- Upper half of the pod that joins a drone's motor to its arm and houses the speed controller.
- Datum: motor axis, at the joint plane; x points outward along the arm.
- Motor: 40 mm foot at z = 13.5, four M3 screws on a 29 mm circle; a 13.6 mm screw head turns below it. The motor's bell, 69.4 mm across, turns from z = 15 up. Three lead bushes, 6 mm, at (-26, 11.5), (-19, 17), (-11, 22.5).
- Arm tube: 30 mm, on the joint plane, ends at x = -40. Its side holes for M3 screws are at x = -97.5 and -89.5, z = 5.5.
- Lower half: M3 screws come up at (-80, ±18.5), (-41, ±18.5), (23.5, ±19.5). A 2 mm gasket between may be squeezed by 30%.
- Controller: 62 mm across, cut flat at x = -27 and x = 19, reaches z = 4.5.
- A lamp below the joint reaches x = 47 and wants shelter.
- Loads: 115 N up, 3.2 N m about the axis.
- Spray; 1,800 a year.

A round house, a half-round saddle and bosses in one thin shell, 1,800 times a year: that pays for a die. In A380 the walls are about 2.3 mm, with 1.5° of draft outside and 3° inside.

Thrust tips the pod on its tube with 115 × 0.071 = 8.2 N m about the saddle's middle, so the saddle grips 62 mm of tube. Six ribs stiffen it. The joint face lies 0.8 mm back, so the screws clamp the tube before the halves can touch. At the nose, two small stops stand 0.7 mm proud and meet when the gasket has lost 30%.

The deck is 2.5 mm thick. A 40.1 mm seat, milled 0.5 mm into it, centres the motor's foot. A 16 mm hole clears the turning screw head. The M3 threads for the lower half run through at least 9 mm of metal. A hood runs out to x = 47 over the lamp.

The model, in build123d:

```python
"""Pod top."""

import functools
import math
from build123d import *

SIDES = (-1, 1)
PITCH = {3: 0.5, 4: 0.7, 5: 0.8, 6: 1.0}
CLEAR = {3: 3.4, 4: 4.5, 5: 5.5}
TUBE_D = 30
POD_D, POD_DRAFT, POD_CORE_DRAFT, POD_WALL = 73, 1.5, 3, 2.3
POD_TOP, POD_DECK, POD_FLOOR, POD_BELLY, POD_FINS = 14, 11.5, 9, 11.2, 16
SADDLE_END, SADDLE_COLLAR, TUBE_STOP, SADDLE_W, SADDLE_GAP = -102, -85, -40, 41, 0.8
SADDLE_RIBS, RIB_T, RIB_H = (-73, -68, -63, -58, -53, -48), 2.2, 13
FIN_PITCH, FINS, FIN_T = 6, 11, 2
BOSS_D = 6.6
SADDLE_BOLTS = [(x, y) for x in (-80, -41) for y in (-18.5, 18.5)]
NOSE_BOLTS, NOSE_STOP_D, NOSE_STOP_H = [(23.5, -19.5), (23.5, 19.5)], 5, 0.7
SIDE_SCREWS, SIDE_SCREW_Z = (-97.5, -89.5), 5.5
NOSE_X, NOSE_W, NOSE_DEPTH, HOOD_X = 40, 33, 14.5, 47
HOSE_SLOT_X, HOSE_SLOT_L, HOSE_SLOT_W = -68, 24, 8
LAMP_W = 22
PHASE_HOLES = [(-26, 11.5), (-19, 17), (-11, 22.5)]
PHASE_D = 6
SEAT_Z = 13.5
CARRIER_FOOT_D = 40
CARRIER_PCD = 29
ROOT_BOLT = 14
UP = (Align.CENTER, Align.CENTER, Align.MIN)


def sin(degrees):
    return math.sin(math.radians(degrees))


def cos(degrees):
    return math.cos(math.radians(degrees))


def tan(degrees):
    return math.tan(math.radians(degrees))


def polar(angle, r, beside=0):
    """The point r along a ray and so far to its left."""
    return r * cos(angle) - beside * sin(angle), r * sin(angle) + beside * cos(angle)


def outline(corners, plane=Plane.XY):
    """A face through corners (u, v) or (u, v, radius)."""
    with BuildSketch(plane) as sketch:
        Polygon(*[c[:2] for c in corners], align=None)
        for corner in corners:
            if len(corner) > 2:
                fillet(sketch.vertices().sort_by_distance((*corner[:2], 0))[0], corner[2])
    return sketch.sketch


def hole(at, along, d, depth, **more):
    return {"at": tuple(at), "along": tuple(along), "d": d, "depth": depth, **more}


def tapped(at, along, m, depth):
    """A tapped hole, drilled three pitches deeper than its thread."""
    return hole(at, along, m - PITCH[m], depth + 3 * PITCH[m], tap=m, tap_depth=depth)


def drill(holes):
    """Takes the holes out of the piece that is being built."""
    for h in holes:
        with Locations(Plane(h["at"], z_dir=h["along"])):
            Cylinder(h.get("ream", h["d"]) / 2, h["depth"], align=UP, mode=Mode.SUBTRACT)
            if "tap" in h:
                Cylinder(h["tap"] / 2, h["tap_depth"], align=UP, mode=Mode.SUBTRACT)
            if "countersink" in h:
                Cone(h["countersink"] / 2, 0, h["countersink"] / 2, align=UP, mode=Mode.SUBTRACT)


SIDE_PLACES = [Pos(x, s * (SADDLE_W / 2 - 1 - SIDE_SCREW_Z * tan(POD_DRAFT)), SIDE_SCREW_Z) * Rot(s * (POD_DRAFT - 90), 0, 0) for x in SIDE_SCREWS for s in SIDES]


def pad(x0, x1, width, radius=1):
    with BuildSketch() as shape:
        with Locations(((x0 + x1) / 2, 0)):
            RectangleRounded(x1 - x0, width, radius)
    return shape.sketch


def discs(d, *points):
    with BuildSketch() as shape:
        with Locations(*points):
            Circle(d / 2)
    return shape.sketch


def along_arm(profile, x0, x1, draft):
    """A profile that runs along the arm, with drafted ends."""
    with BuildPart() as bar:
        extrude(profile, 2 * abs(SADDLE_END), both=True)
        extrude(pad(x0, x1, 2 * SADDLE_W, 3), TUBE_D, taper=draft, mode=Mode.INTERSECT)
    return bar.part


def round_profile(d):
    with BuildSketch(Plane.YZ) as profile:
        Circle(d / 2)
    return profile.sketch


def hood():
    with BuildPart() as wedge:
        extrude(pad(POD_D / 2 - 8, HOOD_X, NOSE_W, 4), POD_TOP, taper=POD_DRAFT)
        extrude(outline([(0, -1), (HOOD_X + 1, -1), (HOOD_X + 1, 2), (POD_D / 2 - 2, POD_TOP - 1), (0, POD_TOP - 1)], Plane.XZ), NOSE_W, both=True, mode=Mode.INTERSECT)
    return wedge.part


def fins():
    with BuildPart() as comb:
        for k in range(FINS):
            x = (k - FINS // 2) * FIN_PITCH
            extrude(Pos(0, 0, POD_FLOOR) * pad(x - FIN_T / 2 - 0.1, x + FIN_T / 2 + 0.1, POD_D + 4, 0.5), POD_FINS - POD_FLOOR, taper=POD_DRAFT)
        extrude(discs(POD_D - 0.6, (0, 0)), POD_FINS + 1, taper=POD_DRAFT, mode=Mode.INTERSECT)
    return comb.part


ROOT_BOLTS = [(0, s * ROOT_BOLT) for s in SIDES]


@functools.cache
def pod_body(upper):
    """The outside of a pod half, as the cavity forms it."""
    height, crown, side = POD_TOP if upper else POD_BELLY, TUBE_D / 2 + POD_WALL, SADDLE_W / 2 - 1
    shoulder = [(side, 0), (side - 11 * tan(POD_DRAFT), 11), (9, crown + 0.5)]
    collar = along_arm(outline(shoulder + [(-y, z) for y, z in shoulder[::-1]], Plane.YZ), SADDLE_END, SADDLE_COLLAR, POD_DRAFT)
    saddle = along_arm(round_profile(2 * crown), SADDLE_END + 3, -POD_D / 2, POD_DRAFT)
    extra = hood() if upper else fins()
    with BuildPart() as body:
        extrude(discs(POD_D, (0, 0)), height, taper=POD_DRAFT)
        extrude(pad(TUBE_STOP - 4, -POD_D / 4, SADDLE_W - 0.6), height, taper=POD_DRAFT)
        add([collar, saddle, extra])
        extrude(pad(SADDLE_COLLAR - 1, TUBE_STOP, SADDLE_W), 3, taper=POD_DRAFT)
        for x in SADDLE_RIBS:
            extrude(pad(x - RIB_T / 2, x + RIB_T / 2, SADDLE_W - 1.2, 0.6), RIB_H, taper=POD_DRAFT)
        extrude(discs(BOSS_D, *SADDLE_BOLTS), height, taper=POD_DRAFT)
        if not upper:
            extrude(pad(POD_D / 2 - 4.5, NOSE_X, NOSE_W, 2), NOSE_DEPTH, taper=POD_DRAFT)
            extrude(Pos(0, 0, POD_FLOOR) * discs(BOSS_D, *NOSE_BOLTS, *ROOT_BOLTS), POD_FINS - POD_FLOOR, taper=POD_DRAFT)
            with BuildSketch():
                with Locations((HOSE_SLOT_X, 0)):
                    SlotOverall(HOSE_SLOT_L, HOSE_SLOT_W)
            extrude(amount=TUBE_D, taper=-POD_CORE_DRAFT, mode=Mode.SUBTRACT)
    return body.part


@functools.cache
def pod_room(upper):
    """What the core forms: the room for the controller, the tube's seat and the gap that lets the screws clamp it."""
    depth = POD_DECK if upper else POD_FLOOR
    seat = along_arm(round_profile(TUBE_D), SADDLE_END - 5, TUBE_STOP + 0.8, POD_CORE_DRAFT)
    with BuildPart() as room:
        extrude(discs(POD_D - 2 * POD_WALL, (0, 0)), depth, taper=POD_CORE_DRAFT)
        extrude(pad(TUBE_STOP - 3, -POD_D / 4, TUBE_D - 6), depth, taper=POD_CORE_DRAFT)
        extrude(pad(POD_D / 4, NOSE_X - POD_WALL, NOSE_W - 2 * POD_WALL, 2), POD_FLOOR - 1.5 * upper, taper=POD_CORE_DRAFT)
        if not upper:  # behind the lamp
            extrude(pad(POD_D / 2 - 3, NOSE_X - POD_WALL - 0.2, LAMP_W, 1.2), NOSE_DEPTH - 2.5, taper=POD_CORE_DRAFT)
        for x, y in NOSE_BOLTS:  # each boss runs out into the wall
            with BuildSketch():
                SlotCenterPoint((1.1 * x, 1.1 * y), (x, y), BOSS_D)
            extrude(amount=depth, taper=-POD_CORE_DRAFT, mode=Mode.SUBTRACT)
        add(seat)
        extrude(pad(SADDLE_END - 5, HOOD_X + 5, 2 * SADDLE_W), SADDLE_GAP)
        extrude(Pos(0, 0, SADDLE_GAP) * discs(NOSE_STOP_D, *NOSE_BOLTS), -NOSE_STOP_H, mode=Mode.SUBTRACT)  # these meet before the gasket is squeezed by more than 30%
    return room.part


CARRIER_POINTS = [polar(a, CARRIER_PCD / 2) for a in range(45, 360, 90)]
SEAT_D, SHAFT_ROOM_D = CARRIER_FOOT_D + 0.1, 16
POD_TOP_HOLES = [tapped((x, y, 0), (0, 0, 1), 3, 10) for x, y in SADDLE_BOLTS + NOSE_BOLTS]
POD_SIDE_HOLES = [tapped(p.position, -Plane(p).z_dir, 3, 7.5) for p in SIDE_PLACES]

with BuildPart() as pod:
    add(pod_body(True))
    add(pod_room(True), mode=Mode.SUBTRACT)
    with Locations((0, 0, SEAT_Z)):  # centres the stator carrier
        Cylinder(SEAT_D / 2, POD_TOP, align=UP, mode=Mode.SUBTRACT)
    deck = [(SHAFT_ROOM_D, [(0, 0)]), (CLEAR[3], CARRIER_POINTS), (PHASE_D, PHASE_HOLES)]
    drill([hole((x, y, POD_TOP), (0, 0, -1), d, 4) for d, points in deck for x, y in points] + POD_TOP_HOLES + POD_SIDE_HOLES)

result = pod.part
```
